- Left half of a gearbox in a small toy, split on the toy's middle plane, x 0. Yearly need: 200,000.
- Datum: the wheel axle at the split; y to the tail, z up.
- Axle: 2.0 mm thick on this side. A ratchet on it begins at x 6.8.
- Two gears turn on 1 x 8 mm pins at (5.2, 3) and (5.2, 8.4), with tip radii up to 4.4 mm; the axle's gear has 5.0 mm. Their left faces are at x 0.7 and 2.4.
- Motor: 6 mm can, 15.2 mm long, along y at z 8.4, front face at y −0.4, with an O-ring of 1 mm cord round it.
- A pawl, 1.5 mm thick from x 8.6, has two 1.45 mm holes at (6.6, 11.8) and (9.1, 7.4). A wheel's teeth push it back along its length, toward the hole at (6.6, 11.8), with up to 17 N.
- The chassis offers a screw boss at x 6.8, y −12.5, top at z 4.6.
- A circuit board's front rests at y 1.4, z 18.
- The right half is held on by two 1.7 x 5 mm tapping screws at (−8.2, 2.2) and (−3.5, 14.4), whose tips reach x 3.7.
- Axle load: 19 N from a hand on the toy.

Every shaft position sits in this one moulding, so the gear centres come from the tool and nothing is set on the line. ABS holds size well and takes heat staking.

The axle runs in a 2.1 mm bore, 3.3 mm long; 19 N over 2.0 x 3.3 mm is 2.9 MPa. Its boss ends at x 6.2, 0.6 mm short of the ratchet. The gear pins sit in blind seats of 1.01 mm, so closing the halves traps them. Small pegs beside the pins locate the gears by their faces, 0.1 mm away.

The motor's seat is 6.1 mm wide. A groove 0.75 mm deep leaves 0.8 mm round the can and squeezes the 1 mm O-ring by a fifth, which grips the can without a screw.

The pawl sits on a raised pad with two 1.4 mm pegs, melted over into 2.2 mm heads. Two pegs stop it from turning. The upper one takes most of the 17 N, so its shear is at most 17/1.54 = 11 MPa. A slotted lug takes the chassis screw, and a flange rises to carry the board.

The part in CadQuery (millimetres):

```python
"""Left case. The wheel axle, from which the brief measures, lies at y 32, z 8 here."""

import math
import cadquery as cq

RIB = 1.1
DRAFT = 1.0
PLAY = 0.2  # between moulded pieces that pass each other
RUN = 0.1
GATE_ROOM = 0.5  # left free over a gate, for what stands of it once it is cut
LEAD_IN = 0.3
SMALL_LEAD = 0.15
PILOT_D = 1.35
CLEAR_D = 2.0
BOSS_D = 3.6
STAKE_PEG_D = 1.4
MODULE = 0.3
PINION_TEETH = 8
COMPOUND_TEETH = 28
AXLE_TEETH = 32
WHEEL_D = 16
AXLE_Y = 32
AXLE_Z = WHEEL_D / 2
RATCHET_SEAT_D = 2
TRAIN_ANGLE = 30
COMPOUND_Y = AXLE_Y + MODULE * (PINION_TEETH + AXLE_TEETH) / 2 * math.cos(math.radians(TRAIN_ANGLE))
COMPOUND_Z = AXLE_Z + MODULE * (PINION_TEETH + AXLE_TEETH) / 2 * math.sin(math.radians(TRAIN_ANGLE))
MOTOR_Z = COMPOUND_Z + MODULE * (PINION_TEETH + COMPOUND_TEETH) / 2
MOTOR_Y = AXLE_Y - 0.4
MOTOR_D = 6
MOTOR_L = 15.2
PINION_ROOM_D = 4
GEAR_W = 1.4
PIN_D = 1
PIN_L = 8
PIN_SEAT = PIN_D + 0.01
CROWN_X = (1.0, 1.7, 2.4)
ROOM_X = 2.9
CASE_X = 4.4
FLANGE_X = 1.3
CASE_WALL = 0.9
THRUST_PEG = (2, 1.2)
GEAR_ROOMS = [(AXLE_Y, AXLE_Z, 5.2), (COMPOUND_Y, COMPOUND_Z, 4.65), (COMPOUND_Y, MOTOR_Z, 4.55)]
CASE_SCREWS = [(AXLE_Y - 8.2, AXLE_Z + 2.2), (AXLE_Y - 3.5, MOTOR_Z + 6)]
RING_Y = MOTOR_Y - 12.1
RING_GROOVE = (0.8, 1.3)
BOARD_REST_Y = AXLE_Y + 1.4
CASE_LUG, LUG_Z = (6.8, RING_Y), (12.6, 15)
RATCHET_HUB = (6.8, 3.7)
PAWL_X = (8.6, 10.1)
OUTER_TEETH = 12
PAWL_TURN = 360 / OUTER_TEETH
PAWL_HEAD = (2.2, 0.45)
PAWL_PEGS = [(11.6, 6.9), (11.6, 1.9)]  # from the axle, before the turn by PAWL_TURN: along the pawl, and across it
BOARD_Z = 26


def lean(length, angle=DRAFT):
    return abs(length) * math.tan(math.radians(angle))


def disc(x0, x1, d, y=0, z=0, draft=0):
    """A round boss or core from its root x0 to its free end x1, where it is d across."""
    start, way = cq.Vector(x0, y, z), cq.Vector(math.copysign(1, x1 - x0), 0, 0)
    if not draft:
        return cq.Solid.makeCylinder(d / 2, abs(x1 - x0), start, way)
    return cq.Solid.makeCone(d / 2 + lean(x1 - x0, draft), d / 2, abs(x1 - x0), start, way)


def lead_in(mouth, inward, d, by=LEAD_IN):
    """The chamfer that is cut from a bore's mouth, which it opens by so much a side."""
    return cq.Solid.makeCone(d / 2 + by, d / 2 - by / 6, LEAD_IN * 7 / 6, cq.Vector(*mouth), cq.Vector(*inward))


def along_motor(y0, y1, d):
    return cq.Workplane(cq.Plane((0, y0, MOTOR_Z), (-1, 0, 0), (0, 1, 0))).circle(d / 2).extrude(y1 - y0)


def about(middle, half):
    return middle - half, middle + half


def make_left_case():
    """The left half of the gear case, from the parting at x = 0. Screwed together, the halves squeeze the motor's O-ring by a fifth."""
    motor_back = MOTOR_Y - MOTOR_L
    lug_x, lug_y = CASE_LUG
    boss_end, bore = RATCHET_HUB[0] - GATE_ROOM - RUN, RATCHET_SEAT_D + RUN

    half = along_motor(motor_back - 1.2, COMPOUND_Y - 2, MOTOR_D + 2 * RIB)
    half = half.union(along_motor(*about(RING_Y, RING_GROOVE[1] / 2 + 1), MOTOR_D + 2 * RING_GROOVE[0] + 2))
    for y, z, r in GEAR_ROOMS:
        half = half.union(disc(0, CASE_X, 2 * (r + CASE_WALL), y, z, DRAFT))

    for y, z, width, height, radius in (
        (CASE_SCREWS[0][0] + 2.5, CASE_SCREWS[0][1] + 1.2, 9.4, 6.8, 2.2),
        (CASE_SCREWS[1][0], CASE_SCREWS[1][1] - 1.3, 4.4, 7, 1.2),
        (BOARD_REST_Y, BOARD_Z - 4, 2.4, 8, 0.6),  # carries the board's front
    ):
        half = half.union(
            cq.Workplane("YZ", origin=(0, y, z)).rect(width, height).extrude(FLANGE_X).edges("|X").fillet(radius)
        )

    lug = (
        cq.Workplane("XY", origin=(0, 0, LUG_Z[0]))
        .polyline([(0, lug_y - 2.4), (lug_x + 1.7, lug_y - 2.2), (lug_x + 1.7, lug_y + 2.2), (0, lug_y + 2.4)])
        .close()
        .extrude(LUG_Z[1] - LUG_Z[0])
    )
    slot = (
        cq.Workplane("XY", origin=(lug_x + 2, lug_y, LUG_Z[0] - 1))
        .slot2D(4 + CLEAR_D - 0.1, CLEAR_D - 0.1)
        .extrude(LUG_Z[1] - LUG_Z[0] + 2)
    )
    half = half.union(lug.cut(slot))

    half = half.union(disc(ROOM_X, boss_end, bore + 2 * CASE_WALL, AXLE_Y, AXLE_Z, DRAFT))
    for y, z in CASE_SCREWS:
        half = half.union(disc(0, CASE_X, BOSS_D, y, z, DRAFT))

    (y0, z0), (y1, z1) = PAWL_PEGS
    pawl_seat = (
        cq.Workplane("YZ", origin=(ROOM_X, (y0 + y1) / 2, (z0 + z1) / 2))
        .slot2D(z0 - z1 + PAWL_HEAD[0] + 0.4, PAWL_HEAD[0] + 0.4, 90)
        .extrude(PAWL_X[0] - ROOM_X, taper=DRAFT)
    )
    for at in PAWL_PEGS:
        pawl_seat = pawl_seat.union(disc(CASE_X, PAWL_X[1], STAKE_PEG_D, *at))
        pawl_seat = pawl_seat.union(disc(PAWL_X[1], PAWL_X[1] + PAWL_HEAD[1], PAWL_HEAD[0], *at))
    half = half.union(pawl_seat.rotate((0, 0, 0), (1, 0, 0), PAWL_TURN).translate((0, AXLE_Y, AXLE_Z)))

    half = half.cut(cq.Workplane("XY", origin=(-10, 0, 0)).box(10, 50, 30, centered=False))
    for y, z, r in GEAR_ROOMS:
        half = half.cut(disc(0, ROOM_X, 2 * r, y, z, DRAFT))
    half = (
        half.cut(along_motor(motor_back - PLAY, MOTOR_Y, MOTOR_D + RUN))
        .cut(along_motor(motor_back - 2, motor_back, MOTOR_D - 1.6))
        .cut(along_motor(*about(RING_Y, RING_GROOVE[1] / 2), MOTOR_D + 2 * RING_GROOVE[0]))
        .cut(along_motor(MOTOR_Y, COMPOUND_Y - 1, PINION_ROOM_D))
    )
    half = half.cut(
        cq.Workplane("XY", origin=(0, AXLE_Y - 3, AXLE_Z + 4))
        .box(2.6, MOTOR_Y - (AXLE_Y - 3), MOTOR_Z - 1 - (AXLE_Z + 4), centered=False)
    )

    for face, (y, z, _) in zip((GEAR_W / 2, CROWN_X[2]), GEAR_ROOMS[1:]):
        half = half.union(disc(ROOM_X, face + RUN, THRUST_PEG[1], y, z - THRUST_PEG[0], DRAFT))

    half = half.cut(disc(0, 10, bore, AXLE_Y, AXLE_Z))
    half = half.cut(lead_in((boss_end, AXLE_Y, AXLE_Z), (-1, 0, 0), bore, SMALL_LEAD))
    for y, z, _ in GEAR_ROOMS[1:]:  # blind seats, which trap the gear pins
        half = half.union(disc(ROOM_X, PIN_L / 2 + RUN + 1, PIN_D + 2, y, z, DRAFT))
        half = half.cut(disc(0, PIN_L / 2 + RUN, PIN_SEAT, y, z))
        half = half.cut(lead_in((ROOM_X, y, z), (1, 0, 0), PIN_SEAT, SMALL_LEAD))
    for y, z in CASE_SCREWS:
        half = half.cut(disc(0, 5, PILOT_D, y, z))
    return half


result = make_left_case()
```
